This pin locks the sliding back rest of a leg press and carries the user's push of 2,600 N in shear. A hand pulls it out; a spring returns it.

Depths are from the outer face of the guide tube. Inward: the guide's wall is 3 mm thick with a 10.5 mm hole, and the sliding stem's wall lies from 6.35 to 9.35 mm deep, with 10.5 mm holes. Outward: a housing with a 14.5 mm bore holds a spring, 13.5 mm outside and 11.1 inside. It is closed by a gland with an 8.3 mm bore that reaches from 30 to 53 mm. The spring presses between the gland and your pin, and may be shortened by 9 mm from rest.

A plastic T-handle with an M8 thread 12 mm deep goes on last, on threadlocker, so the pin must be held from turning. 1,500 a year.

The nose is 10 mm in diameter: 2,600 / 78.5 mm² = 33 MPa in shear. Bending is harder on it, as the middles of the guide's and the stem's walls lie 6.35 mm apart: 2,600 x 6.35 / 98.2 mm³ = 168 MPa. Cold-drawn 11SMnPb30 yields at some 400 MPa, so it holds. It reaches 12 mm deep. After its 1.5 mm lead-in chamfer it is still full size right through the stem's wall.

A collar, 14 mm across and 4 long, rests on the guide's face and carries the spring. Beyond it a part 10 mm in diameter centres the coils and ends in a shoulder 21 mm out. The shoulder meets the gland after 9 mm of pull. The nose then clears the stem by 3.35 mm, and the spring is not overpressed.

The shank is 8 mm, threaded M8 over its last 12 mm, and ends 68 mm out. A 3 mm cross hole at 52 mm lies almost wholly in the gland at rest. With the pin pulled it comes free, and a bar through it holds the pin while the handle is tightened.

Nothing is welded, so I turn it from free-cutting 11SMnPb30 and zinc plate it.

The part in OpenSCAD (millimetres):

```openscad
// Plunger.

$fn = 96;

PIN_D = 10;
PIN_NOSE = 12;
PIN_LIFT = 9;
BARREL_L = 49;
GLAND_L = 19;
PIN_COLLAR_D = 14;
PIN_COLLAR_L = 4;
PIN_SHANK = 8;
PIN_END = 68;
PIN_THREAD_L = 12;
TOMMY_D = 3;
TOMMY_AT = PIN_END - PIN_THREAD_L - 4;  // a bar holds the plunger here while the knob is tightened on threadlocker

// Holes along y through the part, at [x, z].
module cross_holes(d, places) {
    for (p = places)
        translate([p[0], 0, p[1]])
            rotate([90, 0, 0])
                cylinder(d = d, h = 300, center = true);
}

// A half section of [radius, z] revolved about z.
module turned(profile) {
    rotate_extrude()
        polygon(profile);
}

PIN_STEP = BARREL_L - GLAND_L - PIN_LIFT;
PLUNGER = [
    [PIN_D / 2 - 1.5, -PIN_NOSE],
    [PIN_D / 2, 1.5 - PIN_NOSE],
    [PIN_D / 2, 0],
    [PIN_COLLAR_D / 2, 0],
    [PIN_COLLAR_D / 2, PIN_COLLAR_L],
    [PIN_D / 2, PIN_COLLAR_L],
    [PIN_D / 2, PIN_STEP],
    [PIN_SHANK / 2, PIN_STEP],
    [PIN_SHANK / 2, PIN_END - 1],
    [PIN_SHANK / 2 - 1, PIN_END]
];

module plunger() {
    difference() {
        turned(concat([[0, -PIN_NOSE]], PLUNGER, [[0, PIN_END]]));
        cross_holes(TOMMY_D, [[0, TOMMY_AT]]);
    }
}

plunger();
```
